- One seal must hold air on both sides of an oval piston, from 0.05 to 0.7 MPa, with 1.05 MPa at proof.
- Datum: the piston's axis, at the middle of the groove.
- Bore: 29 × 20 mm with half-round ends, polished and greased; the seal slides on it at up to 500 mm/s.
- Groove: floor 23.6 × 14.6 mm with half-round ends, 2.4 mm wide.
- Fitting: stretched by hand over the piston's 28.5 × 19.5 mm outline.
- Friction: at 0.05 MPa only 21 N is there to move piston and rod, whose own seal drags too.
- Filtered dry air, −10 to 60 °C.
- Quantity: 4,000 a year.

Low friction asks for little squeeze, and sealing both ways asks for a symmetrical section. Nitrile suits the grease and the temperatures, and it takes the 24% stretch over the piston.

The groove is 2.7 mm deep from the bore. I make the seal 3 mm high, for a squeeze of 0.3 mm, or 10%. A round cord that high would not enter the 2.4 mm groove, so the section is a narrow web on a foot:

- foot 2.1 mm wide and 1 mm high, which fills most of the groove's width and keeps the seal from rolling on the straight runs;
- web 1.8 mm wide, with 0.3 mm free on each side for the rubber to bulge into;
- a full-round crown, for a narrow line of contact.

It is moulded to the oval, so it lies on the groove's floor without tension. The mould parts at the flank of the web and leaves no flash on the crown. Breakaway friction is to be tested.

The model, in FreeCAD:

```python
"""Piston seal. A wide foot in the groove, and a round crown on the bore."""

import FreeCAD as App
import Part
from FreeCAD import Vector

BORE_W, BORE_H = 29, 20  # 494 mm2, the area of a round 25 mm bore
SEAL_DEPTH = 2.7
SEAL_H, SEAL_FOOT_W, SEAL_FOOT_H, SEAL_WEB = 3, 2.1, 1, 1.8  # squeezed 0.3; greased, piston and rod should break away at about 15 N, still to be tested


def oval_ring(section):
    """A ring that follows the bore. Its section is drawn with x outward from the centre of a round end."""
    half = (BORE_W - BORE_H) / 2
    parts = []
    for way in (1, -1):
        start = section.rotated(Vector(0, 0, 0), Vector(0, 0, 1), -90 * way)
        start = start.translated(Vector(way * half, 0, 0))
        parts.append(start.revolve(Vector(way * half, 0, 0), Vector(0, 0, 1), 180))
        parts.append(start.extrude(Vector(-way * 2 * half, 0, 0)))
    return parts[0].multiFuse(parts[1:]).removeSplitter()


root = BORE_H / 2 - SEAL_DEPTH
foot = root + SEAL_FOOT_H
crown = root + SEAL_H - SEAL_WEB / 2
outline = Part.makePolygon([
    Vector(crown, 0, SEAL_WEB / 2),
    Vector(foot, 0, SEAL_WEB / 2),
    Vector(foot, 0, SEAL_FOOT_W / 2),
    Vector(root, 0, SEAL_FOOT_W / 2),
    Vector(root, 0, -SEAL_FOOT_W / 2),
    Vector(foot, 0, -SEAL_FOOT_W / 2),
    Vector(foot, 0, -SEAL_WEB / 2),
    Vector(crown, 0, -SEAL_WEB / 2),
])
arc = Part.Arc(
    Vector(crown, 0, -SEAL_WEB / 2),
    Vector(root + SEAL_H, 0, 0),
    Vector(crown, 0, SEAL_WEB / 2),
).toShape()
section = Part.Face(Part.Wire(outline.Edges + [arc]))

result = oval_ring(section)
Part.show(result)
```
